- Closes one end of a lifting deck and takes knocks there.
- Datum: the middle of the deck's end face, at the underside of its top plate.
- Two hollow beams, 60 mm wide and 80 mm high, end 95 mm behind the face. Their outer sides are 460 mm from the middle.
- Both corners are cut at 45 degrees by 52 mm, to suit corner guards. Each guard has three M6 screws in the slanted face: 20 and 54 mm along it from the end face, 68 mm down, and 32 mm along, 19 mm down.
- Each corner also has a clip with two M4 screws from above: one 376 mm from the middle, 4 mm behind the face, and one 36 mm along the slant from the end face.
- Parts of the vehicle lie 100 mm below the top plate when the deck is down.
- Indoor use, 24 a year.

The end has to turn two corners and meet both beams squarely. One strip does that with four 45 degree folds, so there is no joint at the corners, where the knocks land. It is laser-cut from S235, which folds easily, and welded to the top plate and the beams' ends.

It is 80 mm high like the beams, which leaves 20 mm over the parts below. The short side walls run back to 95 mm and butt against the beams.

The thickness of 8 mm comes from the screws. The M6 holes are tapped straight through it, and the M4 holes go 9 mm deep into its top edge, with 2 mm of steel left on each side. The inside radius of the folds equals the thickness. Holes are tapped after folding.

The model, in CadQuery:

```python
"""Deck end, drawn where it stands with the deck raised: y = 0 is the deck's middle, 754 mm behind the end face, and z = 0 the ground, 550 mm below the top plate's underside."""

import math
import cadquery as cq

SIDES = (1, -1)
COARSE = {3: 0.5, 4: 0.7, 5: 0.8, 6: 1, 8: 1.25, 10: 1.5, 12: 1.75, 16: 2}  # pitches, ISO 261
DECK_HALF = 460
DECK_Y = (492, 2000)
DECK_Z = (470, 550)
DECK_CORNER = 52
DECK_MID = sum(DECK_Y) / 2
BEAM_SET = 95
END_T = 8
GUARD_SCREWS = [(20, 482), (54, 482), (32, 531)]
CLIP_X = 362


def both(half):
    """A closed outline from its half on the +x side."""
    return [*half, *[(-p[0], *p[1:]) for p in reversed(half) if p[0]]]


def pairs(points):
    """Each point and its mirror image across x = 0."""
    return [(s * p[0], *p[1:]) for s in SIDES for p in points]


def tap(body, places, d, depth):
    """Blind threads; the core hole goes two pitches further, and ends in the drill's point."""
    core, floor = round(d - COARSE[d] + 0.01, 1) / 2, -depth - 2 * COARSE[d]
    profile = [(0, 0), (d / 2, 0), (d / 2, -depth), (core, -depth), (core, floor), (0, floor - 0.6 * core)]
    hole = cq.Workplane("XZ").polyline(profile).close().revolve(360, (0, 0), (0, 1))
    for place in places:
        body = body.cut(hole.translate(place))
    return body


DECK_END = DECK_Y[0] - DECK_MID
DECK_CHAMFER = cq.Plane((DECK_HALF - DECK_CORNER, DECK_END, 0), xDir=(1, 1, 0), normal=(1, -1, 0))
CLIP_SCREWS = [
    (CLIP_X + 14, DECK_END + END_T / 2),
    DECK_CHAMFER.toWorldCoords((36, 0, -END_T / 2)).toTuple()[:2],
]
HEIGHT = DECK_Z[1] - DECK_Z[0]
BEND_R = 2 * END_T  # outside; the inside radius is the sheet's thickness
RELIEF = 0.5  # the bends stop short of the sheet's edges


def channel(half, radius):
    """An upright block on a plan given by its +x half, with its bends rounded."""
    return (
        cq.Workplane("XY", origin=(0, 0, DECK_Z[0]))
        .polyline(both(half))
        .close()
        .extrude(HEIGHT)
        .edges("|Z and (not >Y)")
        .fillet(radius)
    )


# The folded sheet
half = [(DECK_HALF, DECK_END + BEAM_SET), (DECK_HALF, DECK_END + DECK_CORNER), (DECK_HALF - DECK_CORNER, DECK_END)]
shift = END_T * math.tan(math.radians(22.5))
inner = [
    (DECK_HALF - END_T, DECK_END + BEAM_SET),
    (DECK_HALF - END_T, DECK_END + DECK_CORNER + shift),
    (DECK_HALF - DECK_CORNER - shift, DECK_END + END_T),
]
beam = channel(half, BEND_R).cut(channel(inner, BEND_R - END_T))

# Reliefs at the top and bottom of each bend
back = BEND_R * math.tan(math.radians(22.5))
bends = [
    (DECK_HALF - BEND_R, DECK_END + DECK_CORNER + back, 0),
    (DECK_HALF - DECK_CORNER - back, DECK_END + BEND_R, -45),
]
for x, y, start in bends:
    rays = [math.radians(start), math.radians(start - 45)]
    reach = BEND_R + 4
    sector = [(0, 0), *[(reach * math.cos(a), reach * math.sin(a)) for a in rays]]
    for z in (DECK_Z[0], DECK_Z[1] - RELIEF):
        relief = cq.Workplane("XY", origin=(x, y, z)).polyline(sector).close().extrude(RELIEF)
        beam = beam.cut(relief).cut(relief.mirror("YZ"))

# Screw holes
guard_holes = cq.Workplane(DECK_CHAMFER).pushPoints(GUARD_SCREWS).circle(6 / 2).extrude(-END_T)
beam = beam.cut(guard_holes).cut(guard_holes.mirror("YZ"))
beam = tap(beam, [(x, y, DECK_Z[1]) for x, y in pairs(CLIP_SCREWS)], 4, 9)

result = beam
```
